- One of two identical upright sides of a small toy rover that children build by hand and paint. It carries the gearmotor, rear axle and roof.
- Datum: back of the front plate (y = 0) and the floor (z = 0).
- Front plate at y = 0, rear plate at y = 90, roof underside at z = 46.5. All are 2.5 mm thick with slots 9.8 x 2.7 mm, long side along the joint. Slot centres: front z = 20 and 40; rear z = 16.5 and 36.5; roof y = 24 and 73.5.
- Gearmotor: 5.4 mm shaft passes through at y = 19, z = 18.5. M3 screws at y = 39.6, z = 9.75 and 27.25, with 8 mm flange nuts against the wall. A 4 mm boss at y = 30.3, z = 18.5 stops 1.7 mm short of one of the two walls.
- A 2 mm steel axle turns at y = 84, z = 18.5.
- Load: 20 N upward on the motor shaft, shared by both walls.
- Keep 4 mm off the floor. Indoor use.
- 100,000 a year.

Each neighbour needs only holes through this wall or tabs on its edge, so it is a flat piece, laser-cut from 2.5 mm plywood that takes poster paint.

Six tabs, 10 mm long and one sheet deep, press into the 9.8 mm slots without glue. Their tips have 0.4 mm lead-ins so that a child can start them.

The screws locate the motor. The shaft acts 20.6 mm in front of them, so 20 N gives 412 N mm, or 24 N at each screw over the 17.5 mm pitch. With 10 N of direct load that makes 26 N on 2 walls x 3 x 2.5 mm, or 1.7 MPa, which is low for plywood.

The straight lower edge is at z = 6.5, but the lower flange nut reaches down to 5.75. An R5 lobe round that screw supports the whole flange and still clears the floor by 4.75 mm.

The shaft hole is 7.5 mm, so the shaft never rubs. The axle hole is 2.3 mm, a plain bearing. There is also a 5 mm hole opposite the boss.

The model, in CadQuery:

```python
"""Side wall, laid flat: x is the brief's y, y is its height z, and the thickness runs up from z = 0."""

import cadquery as cq

PLY = 2.5
WALL_LENGTH = 90  # rear end
WALL_BOTTOM, WALL_TOP = 6.5, 46.5
TAB, TAB_LEAD_IN = 10, 0.4
FRONT_TABS = (20, 40)  # heights
REAR_TABS = (16.5, 36.5)
TOP_TABS = (24, 73.5)  # distances behind the front plate
STUB_HOLE, NUB_HOLE, BOLT_HOLE = 7.5, 5, 3.2  # the TT gearmotor's pattern; its bolts locate it, and the other two holes only give room
BOLT_LOBE_R, BOLT_LOBE_BLEND = 5, 4  # wood round the lower bolt, behind the front wheel
REAR_AXLE_HOLE = 2.3
WHEEL_R = 18.5
AXLE_Z = WHEEL_R
FRONT_Y, REAR_Y = 19, 84
BOLT_Y = 20.6
BOLT_PITCH = 17.5
BOLTS = [(BOLT_Y, side * BOLT_PITCH / 2) for side in (-1, 1)]
NUB_Y = 11.3


def make_tab(x, y, angle):
    """A tab along +x, one sheet long, with a lead-in at its tip, turned by angle and moved to (x, y)."""
    return (
        cq.Workplane("XY")
        .box(PLY, TAB, PLY, centered=(False, True, False))
        .edges("|Z and >X")
        .chamfer(TAB_LEAD_IN)
        .rotate((0, 0, 0), (0, 0, 1), angle)
        .translate((x, y, 0))
    )


lobe = (
    cq.Workplane("XY")
    .center(FRONT_Y + BOLT_Y, AXLE_Z - BOLT_PITCH / 2)
    .circle(BOLT_LOBE_R)
    .extrude(PLY)
)
wall = (
    cq.Workplane("XY")
    .box(WALL_LENGTH, WALL_TOP - WALL_BOTTOM, PLY, centered=False)
    .translate((0, WALL_BOTTOM, 0))
    .union(lobe)
    .edges("|Z")
    .edges(cq.selectors.BoxSelector((FRONT_Y, WALL_BOTTOM - 1, 0), (REAR_Y, WALL_BOTTOM + 1, PLY)))
    .fillet(BOLT_LOBE_BLEND)
)

for z in FRONT_TABS:
    wall = wall.union(make_tab(0, z, 180))
for z in REAR_TABS:
    wall = wall.union(make_tab(WALL_LENGTH, z, 0))
for y in TOP_TABS:
    wall = wall.union(make_tab(y, WALL_TOP, 90))

holes = (
    cq.Workplane("XY", origin=(FRONT_Y, AXLE_Z, 0))
    .circle(STUB_HOLE / 2)
    .pushPoints([(NUB_Y, 0)])
    .circle(NUB_HOLE / 2)
    .pushPoints(BOLTS)
    .circle(BOLT_HOLE / 2)
    .pushPoints([(REAR_Y - FRONT_Y, 0)])
    .circle(REAR_AXLE_HOLE / 2)
    .extrude(PLY)
)

result = wall.cut(holes)
```
